This is the left half of the first tail section of a walking toy. The section wags 15 degrees each way with an upright pivot and carries the rest of the tail.

Datum: the pivot, at the height of the tongue's underside; y rearward along the section, which rises 9 degrees, x outward from the joint with the right half.

A driven tongue enters from the front, level while the section rises. It is 3 mm thick and 10 wide, with wings out to x 7.5 between 9.15 and 16.85 from the pivot, and ends at 20.5. An upright blade, 2.8 thick and 17.6 high at the pivot, from 6.8 below the datum to 10.8 above, tapers along it.

At y 36 the next section hangs on pegs, 4.8 across, that come in from outside and reach x 8. Each has a key 3 wide that reaches 5 forward from the peg's centre, 7.5 degrees above our axis at rest. The section must lift 15 degrees and stop both ways.

The right half brings one 2.6 mm screw at (25, -1). A downward push of 67 N on the tail's tip, 30 mm behind the pegs, must not break it. 100,000 a year.

The tongue has to be trapped, so the section is split down its middle and closed over it. The pegs come in from outside afterwards, and the next section's own halves hold them there. White ABS with 1.6 mm walls is moulded across the toy, so ribs and holes need no slides.

The tongue passes two walls: the closed front and a rib that starts 17 mm from the pivot. Its wings lie between them with 0.07 to 0.10 mm of play at the rib, which keeps the tail from pulling off. Slots shaped to flat and blade stop it from twisting.

At y 36 a 5.05 mm hole takes the peg. A slot for the key runs from it along the section and fans out by 15 degrees, which forms both stops. The push gives 67 x 30 = 2.0 N m, or 1.0 on each side. On the key's flank that is about 270 N. The wall is therefore thickened inward to x 8.4, nearly 3 mm in all, and sees about 37 MPa. It may dent but shouldn't break.

A post with a spigot takes the screw.

The model, in CadQuery:

```python
"""Left tail root."""

import math
import cadquery as cq


def tan(degrees):
    return math.tan(math.radians(degrees))


def polar(at, radius, degrees):
    return at[0] + radius * math.cos(math.radians(degrees)), at[1] + radius * math.sin(math.radians(degrees))


def both(half):
    """A half outline and its mirror image; corners are (a, b) or (a, b, radius)."""
    return half + [(-p[0], *p[1:]) for p in reversed(half) if p[0]]


def oblong(a0, a1, b0, b1):
    return [(a0, b0), (a1, b0), (a1, b1), (a0, b1)]


def turned(corners, angle, at=(0, 0)):
    return [(*polar(polar(at, p[0], angle), p[1], angle + 90), *p[2:]) for p in corners]


WALL, RIB_DRAFT = 1.6, 0.6
PLAY = 0.25
PILOT_D = 2.1
POST_D, SPIGOT_D = 5.6, 4.8  # screw posts
YOKE_Z = (0, 3)
YOKE_ENDS = (-6.8, 10.8)
YOKE_NECK = 5
YOKE_RIB = 17
YOKE_TIP = 20.5
BLADE_HALF = 1.4
YOKE_BLADE = [(0, YOKE_ENDS[0]), (9, YOKE_ENDS[0] + 0.4), (YOKE_TIP, -3.4, 1), (YOKE_TIP, 6.6, 1), (9, YOKE_ENDS[1] - 1.4), (0, YOKE_ENDS[1])]
TAIL_RISE, TAIL_PITCH, TAIL_LIFT, TAIL_DRAFT = 9, 36, 15, 3
TAIL_ROWS = [(4, 16, 14), (42, 10.4, 7.8)]  # y, half width, half height
TAIL_SIDES = [(9.7, 16), (24.5, 16), (40.3, 2, 3), (40.3, -3, 3), (27, -16), (4.7, -16)]
TAIL_SCREW, EAR_PEG_D = (25, -1), 4.8
MIDDLE_KEY = (5, 3)  # reach and width of the key on the middle section's hollow peg
SEAT_X, SEAT_Y = 8.4, 29.6  # the root's wall is thicker round that peg: inward to this x, behind this y


def inset(corners, by):
    """The outline moved inward, with its corner radii."""
    ring = [cq.Vector(*p[:2]) for p in corners]
    hand = math.copysign(1, sum(a.cross(b).z for a, b in zip(ring, ring[1:] + ring[:1])))
    moved = []
    for k, p in enumerate(corners):
        a, b = (ring[k] - ring[k - 1]).normalized(), (ring[(k + 1) % len(ring)] - ring[k]).normalized()
        q = ring[k] + cq.Vector(-a.y - b.y, a.x + b.x) * (hand * by / (1 + a.dot(b)))
        radius = max(p[2] - by * math.copysign(1, hand * a.cross(b).z), 0.2) if p[2:] and p[2] else 0
        moved.append((q.x, q.y, radius))
    return moved


def outline(plane, height, corners):
    """A closed wire of lines and corner arcs."""
    ring, spans = [cq.Vector(*p[:2]) for p in corners], []
    for k, p in enumerate(corners):
        here, a, b = ring[k], ring[k - 1] - ring[k], ring[(k + 1) % len(ring)] - ring[k]
        if p[2:] and p[2]:
            half = a.getAngle(b) / 2
            leg = min(p[2] / math.tan(half), 0.47 * a.Length, 0.47 * b.Length)
            a, b = a.normalized(), b.normalized()
            crown = here + (a + b).normalized() * (leg * (1 - math.sin(half)) / math.cos(half))
            spans.append([(v.x, v.y) for v in (here + a * leg, crown, here + b * leg)])
        else:
            spans.append([(here.x, here.y)])
    path = cq.Workplane(plane).workplane(offset=height).moveTo(*spans[0][0])
    for k, span in enumerate(spans):
        if k:
            path = path.lineTo(*span[0])
        if len(span) == 3:
            path = path.threePointArc(span[1], span[2])
    return path.close().val()


def stack(plane, *levels):
    """A loft through (height, outline) levels."""
    return cq.Workplane(obj=cq.Solid.makeLoft([outline(plane, *level) for level in levels], True))


def pad(corners, start, end, draft):
    """An extrusion along x that narrows from start to end."""
    return stack("YZ", (start, inset(corners, 0)), (end, inset(corners, abs(end - start) * tan(draft))))


def rib(corners, start, end):
    """A rib, given by its outline at its free end."""
    return pad(inset(corners, -abs(end - start) * tan(RIB_DRAFT)), start, end, RIB_DRAFT)


def tail_body(by=0.0):
    """The left half of the section, closed in front."""
    def section(half, high):
        return inset(both([(0.22 * half, -high, 3), (half, -0.45 * high, 3), (half, 0.45 * high, 3), (0.22 * half, high, 3)]), by)
    rows = stack("XZ", *((-y, section(half, high)) for y, half, high in TAIL_ROWS))
    return rows.intersect(pad(inset(TAIL_SIDES, by), 0, 18, TAIL_DRAFT))


def middle_key(start, end, swing, by):
    """The slot for the middle section's key, fanned out by its swing."""
    reach, half = MIDDLE_KEY[0] + 4 * by, MIDDLE_KEY[1] / 2 + by
    fan = turned([(0, half), (-2 * reach, half)], -swing / 2) + turned([(-2 * reach, -half), (0, -half)], swing / 2)
    plane = cq.Workplane("YZ", origin=(start, TAIL_PITCH, 0))
    disc = cq.Workplane("YZ", origin=(start, TAIL_PITCH, 0)).circle(reach).extrude(end - start)
    return plane.polyline(fan).close().extrude(end - start).intersect(disc)


def yoke_slot():
    flat = oblong(4, YOKE_TIP + 0.5, YOKE_Z[0] - 0.1, YOKE_Z[1] + 0.1)
    blade = [(max(y, 4), z) for y, z, _ in inset(YOKE_BLADE, -0.2)]
    neck = pad(turned(flat, -TAIL_RISE), -1, YOKE_NECK + 0.05, RIB_DRAFT)
    return neck.union(pad(turned(blade, -TAIL_RISE), -1, BLADE_HALF + 0.05, RIB_DRAFT))


body, core = tail_body(), tail_body(WALL / 2)
half = body.cut(tail_body(WALL))

# the yoke's tongue lies in two walls
half = half.union(rib(turned(oblong(YOKE_RIB, YOKE_RIB + 1.3, -20, 20), -TAIL_RISE), 17, 0).intersect(core))
half = half.cut(yoke_slot())

# takes the middle's peg and key
half = half.union(rib(oblong(SEAT_Y, 50, -20, 20), 17, SEAT_X).intersect(core))
half = half.cut(cq.Workplane("YZ", origin=(3, TAIL_PITCH, 0)).circle((EAR_PEG_D + PLAY) / 2).extrude(17))
half = half.cut(middle_key(3, 20, TAIL_LIFT, 0.03))

# the screw post, which ends in a spigot
wall_x, tip = 16, -0.8
inside = core.union(cq.Workplane("YZ", origin=(-2, 15, 0)).rect(70, 40).extrude(2.1))
post = (
    cq.Workplane("XY", origin=(0, *TAIL_SCREW))
    .polyline([
        (tip, 0),
        (tip, SPIGOT_D / 2 - 0.3),
        (tip + 0.3, SPIGOT_D / 2),
        (0, SPIGOT_D / 2),
        (0, POST_D / 2),
        (wall_x, POST_D / 2 + wall_x * tan(RIB_DRAFT)),
        (wall_x, 0),
    ])
    .close()
    .revolve(360, (0, 0, 0), (1, 0, 0))
)
half = half.union(post.intersect(inside))

# its pilot hole stops short of the outer skin
depth = min(wall_x - 0.8, tip + 15) - tip
pilot = cq.Workplane(obj=cq.Solid.makeCone(
    PILOT_D / 2, PILOT_D / 2 - depth * tan(RIB_DRAFT), depth, cq.Vector(tip, *TAIL_SCREW), cq.Vector(1, 0, 0)
))
half = half.cut(pilot.cut(body.cut(tail_body(1))))

result = half
```
